We need a power contact for the connection board of a small 24 V servo motor. Four go into each motor, so 60,000 a year.

Take the board's outer face as datum. The board is 1 mm thick, with plated 1.5 mm holes on a 6.8 x 3.5 mm grid, in which the contacts stay for good. On the other face an insulating film is stuck flat over the holes, so nothing may stand out there.

The robot's socket slides on along the contact. It takes a round 1.4 mm contact that ends 6 mm from the datum, and it stops 0.5 mm or more short of the board. Pushing it on must not drive the contact through its hole.

Current is 4 A continuous and 12.6 A in short peaks. The motor works indoors, and the socket is seldom unplugged.

A round pin with one collar can be headed from wire in a single blow, with hardly any waste. Brass C260 forms well cold and conducts well enough: 4 A through 1.54 mm² is 2.6 A/mm², and the 12.6 A peak is 8.2. Gold plating keeps the contact resistance low on a socket that stays plugged in for years.

The collar is 1.9 mm across and 0.5 mm thick. It cannot pass the 1.5 mm hole, so it takes the push of the socket and sets the height. On the 3.5 mm pitch it leaves 1.6 mm between neighbours.

The tail is soldered in. It is 0.9 mm long in a 1 mm board, so it ends below the far face and the film can lie flat. A small taper at the tip leads into the socket.

The model, in CadQuery:

```python
"""Pin."""

import cadquery as cq

PIN_D = 1.4
PIN_L = 6
PIN_FOOT_D, PIN_FOOT_T = 1.9, 0.5
PIN_TAIL = 0.9

PIN_PROFILE = [(0, -PIN_TAIL), (PIN_D, -PIN_TAIL), (PIN_D, 0), (PIN_FOOT_D, 0), (PIN_FOOT_D, PIN_FOOT_T), (PIN_D, PIN_FOOT_T),
               (PIN_D, PIN_L - 0.1), (PIN_D - 0.2, PIN_L), (0, PIN_L)]

result = (
    cq.Workplane("XZ")
    .polyline([(d / 2, z) for d, z in PIN_PROFILE])
    .close()
    .revolve(360, (0, 0, 0), (0, 1, 0))
)
```
